In the middle of a robot coupling this part carries 400 V contacts and links three air cylinders. Depths are from the mating face. It sits in a 100 mm aluminium bore, under a 98 mm lip 1.5 mm thick, and a cover holds it at 60 mm. Cylinder drillings enter the bore at 11 and 50 mm; these are two separate circuits at up to 7 bar. Four sprung contacts stand on a 66 mm circle, 90 degrees apart: heads 21.7 mm, stems 11.85 mm, springs seated at 24 mm, retaining clips at 27 mm. Each pushes with about 24 N against a 21 mm stud of the coupling's other half, which enters 12 mm deep. Pilot contacts elsewhere in the coupling switch the 400 V off before these part, so the open wells are dead. An earth pin with the same stem and clip stands in the centre. Wires leave sideways at 32.5 mm, toward one of the four contacts, through one 13 mm and two 15 mm ways, 15.5 mm apart. The 13 mm way is the middle one; a sleeve through it into the aluminium keeps the part from turning. Weld dirt and water reach the face. Yearly volume is 200, with no money for a mould.

The part must insulate, resist flame and hold air. PBT-GF30 V0 does all three, and at 200 a year without a mould it is turned and milled from bar.

Two grooves round the outside, 8 mm wide, lie at the drillings' depths and join the cylinders. An O-ring groove on each side of each keeps the circuits apart and dry. The contacts sit in 22 mm wells, widened to 25 mm at the mouth for a longer surface path. Their 12 mm stem holes pass through the 3 mm between spring seat and clip. The stems have 0.15 mm of play there, through which water in the wells would run to the live wiring behind. This part can't stop it alone, so the contacts' designer is asked for an O-ring of 1.5 mm cord on each contact's head, in a groove 19.5 mm across, and one on the earth pin's stem, in a groove 9.5 mm across, both grooves 2 mm wide. The rings stand 22.5 and 12.5 mm across before they go in, and a sharp edge would cut them; the 22 mm wells and the pin's hole therefore have a lead-in of 0.5 mm, which opens them to 23 and 13 mm. The ring on a head rubs along 69 mm of bore, with about 10 N, and up to 30 N after a long stand; 24 N might then leave the contact stuck back, without pressure on its stud. So the same designer is asked to have the contact springs wound from 1.4 mm wire instead of 1.2 mm, with the same outside, coils and length. Their mean diameter shrinks from 15.8 to 15.6 mm, and they then push with about 24 × (1.4/1.2)⁴ × (15.8/15.6)³ = 46 N.

From behind, an 88 mm cavity up to 27 mm depth gives room for wiring. It leaves 4 mm of wall behind the lower air groove, where 7 bar causes 0.7 × 48/4 = 8.4 MPa. The top steps down to 97.8 mm to sit under the lip, and the three wire ways are drilled through the side.

CAD program (build123d, mm):

```python
"""Centre insulator. Carries the power contacts; two galleries round it share the lock and unlock air among the cylinders."""

import math
from build123d import *

DRILL_POINT = 140
LEAD = 0.5  # lead-in at the mouths of bores
DISC_D = 300
DISC_R = DISC_D / 2
PILOT_D = 100
STUD_R, STUD_ANGLES = 33, (330, 60, 150, 240)  # the contacts are clocked to meet the studs of the other half
POWER_ANGLE = 330
UNLOCK_Z, LOCK_Z = -11, -50
INSERT_D, INSERT_LIP = 98, 1.5  # with the wells' mouths, 8 of creepage to the studs
WIRE_Z, WIRE_WAY_D, WIRE_WAY_SIDE = -32.5, 15, 15.5
WIRE_SLEEVE_D = 13
GROOVE_W, GROOVE_DEPTH = 2.6, 1.65  # for O-rings of 2 mm cord
INSULATOR_PLAY, INSULATOR_END, INSULATOR_FLOOR, INSULATOR_CAVITY_D = 0.2, -60, -27, 88
GALLERY_W, GALLERY_D, GALLERY_SEALS = 8, 96, (-4.3, -18.5, -43, -57)  # the galleries link the three cylinders
WELL_D, WELL_DEPTH, WELL_MOUTH_D, WELL_MOUTH, STEM_HOLE_D = 22, 24, 25, 3, 12
FLIP = Rot(180, 0, 0)


def polar(r, angle, z=0):
    return r * math.cos(math.radians(angle)), r * math.sin(math.radians(angle)), z


def rim(angle, z, r=DISC_R):
    """A place on a rim: z points outward, y along the part's axis."""
    return Location(Plane(polar(r, angle, z), x_dir=polar(1, angle + 90), z_dir=polar(1, angle)))


def on_face(r, angles, z=0):
    return [Pos(*polar(r, a, z)) for a in angles]


def point_length(d, angle=DRILL_POINT):
    return d / 2 / math.tan(math.radians(angle / 2))


def turned(profile, mode=Mode.ADD):
    """Revolves (radius, z) corners about z."""
    with BuildSketch(Plane.XZ) as half:
        Polygon(*profile, align=None)
    revolve(half.sketch, Axis.Z, mode=mode)


def hole(places, *steps, lead=0, point=180):
    """A stepped hole of (diameter, depth) below each place."""
    r = steps[0][0] / 2
    profile, top = [(0, 0), (r + lead, 0)], -lead
    for d, depth in steps:
        profile += [(d / 2, top), (d / 2, -depth)]
        top = -depth
    profile.append((0, top - round(point_length(steps[-1][0], point), 9)))
    with BuildPart(mode=Mode.PRIVATE) as cutter:
        turned(list(dict.fromkeys(profile)))
    add([place * cutter.part for place in places], mode=Mode.SUBTRACT)


def ring(outside, inside, z0, z1):
    return [(inside / 2, z0), (outside / 2, z0), (outside / 2, z1), (inside / 2, z1)]


def groove(z, bottom_d, mouth_d, width=GROOVE_W):
    turned(ring(max(bottom_d, mouth_d), min(bottom_d, mouth_d), z - width / 2, z + width / 2), Mode.SUBTRACT)


def wire_way_holes(r):
    """From that radius: the middle way, the two outer ones, and their depths."""
    mouth, wall = rim(POWER_ANGLE, WIRE_Z, r), r - INSULATOR_CAVITY_D / 2
    return mouth, [mouth * Pos(side * WIRE_WAY_SIDE, 0) for side in (-1, 1)], wall + 1, wall + 7


def wire_ways(r):
    middle, outer, middle_depth, outer_depth = wire_way_holes(r)
    hole([middle], (WIRE_SLEEVE_D, middle_depth))
    hole(outer, (WIRE_WAY_D, outer_depth))


def solid_of(outside, inside=None):
    """Both run from the top down."""
    return outside + (inside[::-1] if inside else [(0, outside[-1][1]), (0, outside[0][1])])


def insulator_profile():
    r, top = (PILOT_D - INSULATOR_PLAY) / 2, (INSERT_D - INSULATOR_PLAY) / 2
    return [(top - LEAD, 0), (top, -LEAD), (top, -INSERT_LIP), (r - 0.3, -INSERT_LIP), (r, -INSERT_LIP - 0.3), (r, INSULATOR_END)]


with BuildPart() as insulator:
    turned(solid_of(insulator_profile()))
    hole([Pos(0, 0, INSULATOR_END) * FLIP], (INSULATOR_CAVITY_D, INSULATOR_FLOOR - INSULATOR_END))
    for z in GALLERY_SEALS:
        groove(z, PILOT_D - 2 * GROOVE_DEPTH, PILOT_D)
    for z in (UNLOCK_Z, LOCK_Z):
        groove(z, GALLERY_D, PILOT_D, GALLERY_W)
    # the wells and the pin's hole have lead-ins for the O-rings on the contacts' heads and the earth pin's stem
    hole(on_face(STUD_R, STUD_ANGLES), (WELL_MOUTH_D, WELL_MOUTH))
    hole(on_face(STUD_R, STUD_ANGLES, -WELL_MOUTH), (WELL_D, WELL_DEPTH - WELL_MOUTH), (STEM_HOLE_D, -INSULATOR_FLOOR - WELL_MOUTH), lead=LEAD)
    hole([Pos()], (STEM_HOLE_D, -INSULATOR_FLOOR), lead=LEAD)
    wire_ways(PILOT_D / 2)

result = insulator.part
```
